Each digit of a prosthetic hand has a small screw drive in a plastic housing. Your part closes the housing's rear end and carries the motor. There are five in a hand, so 250 a year.

Take the screw's axis as datum, with up toward the pull rod. The housing's end is 15 mm wide and runs from 9.5 mm below to 11 mm above. It offers two 2.2 mm screws at 5.1 mm to each side, 7.2 mm below.

The motor has a boss 4 mm across and 0.8 mm high, and two M1.6 threads, 1.5 mm deep, 9 mm apart on a level line. A 3 mm guide rail ends in your part 6.1 mm below and pushes sideways with about 75 N. A 3 mm pin for a return spring stands 7.5 mm above and must stay put.

The stainless screw turns 0.2 mm in front at up to 400 rpm, and lands on your part if it is pushed back.

A turning stainless screw may touch this plate, and stainless on stainless would gall. So it is phosphor bronze, laser-cut from 1.5 mm sheet.

The thickness follows from the motor's shallow threads: an M1.6 x 3 screw passes 1.5 mm of plate and has 1.5 mm left to hold. It also carries the rail: 75 N on 3 x 1.5 mm is 17 MPa.

The plate is 14.6 mm wide and 20 mm high, just inside the housing's outline, and narrows toward the top. The motor's boss drops into a 4.2 mm hole.

Two holes do precise work and are reamed. The rail's is 3.05 mm, so the rail slides in at assembly. The spring pin's is 2.98 mm, so the pin is pressed and stays. The two 2.5 mm screw holes leave only about 1 mm to the edge, so they are drilled after cutting.

The part in OpenSCAD (millimetres):

```openscad
// Motor plate.

$fn = 96;

function both(width) = [-width / 2, width / 2];

RUN = 0.05;
SLIP = 0.1;
PIN_GRIP = 0.02;
CLEAR = [[1.6, 1.8], [2, 2.2], [2.2, 2.5], [2.5, 2.7], [3, 3.4], [4, 4.5]];  // clearance holes
SILL_Y = 5.1;
RAIL_D = 3;
RAIL_Z = -8.1;
SCREW_Z = -2;
PLATE_T = 1.5;
PLATE_SCREW_Z = -9.2;
PLATE_SIDE = [[7.3, -11.4], [7.3, 5], [5.3, 8.6]];
PLATE_R = 1;
N20_BOSS = 4;
N20_APART = 9;
SLIDER_PIN_Z = 7.5;
TAIL_Z = RAIL_Z - SCREW_Z;
SPRING_GUIDE = [3, 8];

// Each hole: y, z, diameter
PLATE_HOLES = [
    [0, TAIL_Z, RAIL_D + RUN],
    [0, SLIDER_PIN_Z, SPRING_GUIDE[0] - PIN_GRIP],
    for (y = both(2 * SILL_Y)) [y, PLATE_SCREW_Z - SCREW_Z, lookup(2.2, CLEAR)]
];

module outline() {
    offset(r = PLATE_R) offset(delta = -PLATE_R)
        polygon([
            for (p = PLATE_SIDE) [p[0], p[1] - SCREW_Z],
            for (i = [len(PLATE_SIDE) - 1 : -1 : 0]) [-PLATE_SIDE[i][0], PLATE_SIDE[i][1] - SCREW_Z]
        ]);
}

module plate() {
    linear_extrude(PLATE_T)
        difference() {
            outline();
            circle(N20_BOSS / 2 + SLIP);
            for (x = both(N20_APART))
                translate([x, 0]) circle(d = lookup(1.6, CLEAR));
            for (h = PLATE_HOLES)
                translate([h[0], h[1]]) circle(d = h[2]);
        }
}

plate();
```
